Between a robot's tool face and a laser gun's mount we need a connecting piece, 150 a year, for a dry workshop. Measured from the tool face and its axis, the robot offers a 31.5 mm recess 6 mm deep, four M6 threads 12 mm deep on a 50 mm circle, and a 6 mm dowel on that circle standing 7 mm out, midway between two threads. A hand grip with a 34 mm bore covers the front from 25 mm on, with two M5 screws 28.5 mm off the axis, square to the dowel's direction. Opposite the dowel, a bracket's tongue, 21.9 mm wide and 5 mm long, seats 27 mm from the axis with two M5 screws at 7 and 18 mm. The whole tool weighs up to 5 kg, centred 150 mm ahead of the face, in any position.

The load is small: 5 × 9.81 × 0.15 = 7.4 N m. Position matters more, since the gun must return to the same place. I turn the piece from 6061, then mill and drill it.

- **Robot side:** a 31.46 mm spigot, 4 mm long, centres it. The dowel enters a radial slot 6.04 mm wide and 8 mm long, which stops rotation without fighting the spigot.
- **Screws:** countersunk M6, because the grip covers the front face and no head may stand out.
- **Front:** a 33.96 mm spigot, 3 mm high, centres the grip.
- **Bracket side:** a slot 22 mm wide with its floor 27 mm from the axis. Its flanks keep the bracket from twisting on its two screws, with 0.1 mm of play.

The body is 66 mm in diameter and 25 mm long. A 20 mm bore saves weight and still leaves 2.3 mm behind the tips of the bracket's tapped holes.

The model, in CadQuery:

```python
"""Adapter."""

import cadquery as cq

PLAY = 0.02
LEAD = 0.5
LOCATING_SLOT = (8, 6 + 2 * PLAY, 8)            # length, width and depth of the radial slot in which a 6 mm dowel clocks a centred piece
TOOL_BOLTS = 25
TOOL_RECESS = 15.75
ADAPTER_R, ADAPTER, LEG_SEAT, LEG_SCREWS = 33, 25, 27, (7, 18)
GRIP_R = 23
GRIP_SCREWS = 28.5
LEG_SLOT = 22
PITCH = {2.5: 0.45, 3: 0.5, 4: 0.7, 5: 0.8, 6: 1, 8: 1.25, 10: 1.5, 12: 1.75, 20.5: 0.5, 22: 1.5, 23: 1, 32: 1.5}
CLEAR = {2.5: 2.9, 3: 3.4, 4: 4.5, 5: 5.5, 6: 6.6, 8: 9}


def tapped(m, thread):
    """A tapped hole along z, drilled three pitches past its thread."""
    r = round((m - PITCH[m]) * 20) / 40
    depth = thread + 3 * PITCH[m]
    return (
        cq.Workplane("XZ")
        .polyline([(0, -1), (m / 2, -1), (m / 2, thread), (r, thread), (r, depth), (0, depth + 0.6 * r)])
        .close()
        .revolve(360, (0, 0, 0), (0, 1, 0))
    )


spigot_r = TOOL_RECESS - PLAY
grip_r = GRIP_R - 6 - PLAY

adapter = (
    cq.Workplane("XZ")
    .polyline([
        (10, -4), (spigot_r - LEAD, -4), (spigot_r, -4 + LEAD), (spigot_r, 0),
        (ADAPTER_R - 1, 0), (ADAPTER_R, 1), (ADAPTER_R, ADAPTER - LEAD), (ADAPTER_R - LEAD, ADAPTER),
        (grip_r, ADAPTER), (grip_r, ADAPTER + 3 - LEAD), (grip_r - LEAD, ADAPTER + 3), (10, ADAPTER + 3),
    ])
    .close()
    .revolve(360, (0, 0, 0), (0, 1, 0))
)

# keeps the bracket from twisting
adapter = adapter.cut(
    cq.Workplane("XY", origin=(LEG_SEAT, 0, -1))
    .box(ADAPTER_R + 1 - LEG_SEAT, LEG_SLOT, ADAPTER + 2, centered=(False, True, False))
)

adapter = (
    adapter.copyWorkplane(cq.Workplane("XY", origin=(0, 0, ADAPTER)))
    .polarArray(TOOL_BOLTS, 45, 360, 4)
    .cskHole(CLEAR[6], 13.8, 90)
)

grip_screw = tapped(5, 10).rotate((0, 0, 0), (1, 0, 0), 180)
for y in (GRIP_SCREWS, -GRIP_SCREWS):
    adapter = adapter.cut(grip_screw.translate((0, y, ADAPTER)))

leg_screw = tapped(5, 11).rotate((0, 0, 0), (0, 1, 0), -90)
for z in LEG_SCREWS:
    adapter = adapter.cut(leg_screw.translate((LEG_SEAT, 0, z)))

# It holds the dowel sideways only, so the dowel's distance from the centre may scatter.
length, width, depth = LOCATING_SLOT
slot_plane = cq.Workplane("XY", origin=(-TOOL_BOLTS, 0, 0))
adapter = adapter.cut(slot_plane.slot2D(length, width).extrude(depth))
adapter = adapter.cut(slot_plane.slot2D(length + 2 * LEAD, width + 2 * LEAD).extrude(LEAD, taper=45))

result = adapter
```
